A wheeled robot's hub motor has a fixed axle, which lies in a steel saddle under the floor plate. This part closes the saddle from below and keeps the axle from turning.

- Datum: axle centre, at the middle of the saddle's length. The axle is 16 mm across, with a flat facing down, 6 below centre.
- Saddle: 50 × 50, its lower face 4.5 below centre, with M6 threads on a 32 × 32 square.
- Wheel: its middle is 76 outboard. It pushes up with as much as 400 N, so the axle's inner end pries downward.
- Torque on the axle: 12 N m at most.
- A brake lever swings in a plane 26 outboard.
- The ground is 82.5 below centre; keep 60 clear.
- Dry garages, though cars bring in some damp.
- Needed: 48 a year.

The cap must press on the flat, not on the saddle. The flat lies 1.5 lower than the saddle's face, so a plain flat plate clamps the axle and leaves that 1.5 open all round. No groove is needed, and laser cutting makes the whole part.

The outline repeats the saddle's 50 × 50 with 5 mm corners, which leaves 1 mm to the lever. Four 6.6 holes match the threads.

Thickness comes from bending between the bolts. At 3 kN a bolt, the flat, 10.6 wide, takes 12 kN: 6000 × (16 − 2.65) = 80 N m on a section of 50 × 8 gives 150 MPa, inside S235. That holds only if the screws are tightened to 0.2 × 3000 × 0.006 = 3.6 N m, which must stand on the assembly drawing: the 10 N m usual for an M6 of class 8.8 gives over 8 kN a bolt and more than 400 MPa, and bends the cap. The prying load, 400 × 51 / 33 = about 620 N, is small beside that clamp. The underside is 14 below centre, 68.5 above the ground. Zinc plating covers the damp.

CAD program (CadQuery, mm):

```python
"""Axle cap. The origin is the middle of its underside, 14 below the axle's centre; z points up to the axle."""

import cadquery as cq

SADDLE = (50, 50, 22)
SADDLE_BOLTS = (32, 32)
AXLE_CAP_T = 8

result = (
    cq.Workplane("XY")
    .box(*SADDLE[:2], AXLE_CAP_T, centered=(True, True, False))
    .edges("|Z")
    .fillet(5)
    .cut(
        cq.Workplane("XY")
        .rarray(*SADDLE_BOLTS, 2, 2)
        .circle(6.6 / 2)
        .extrude(AXLE_CAP_T)
    )
)
```
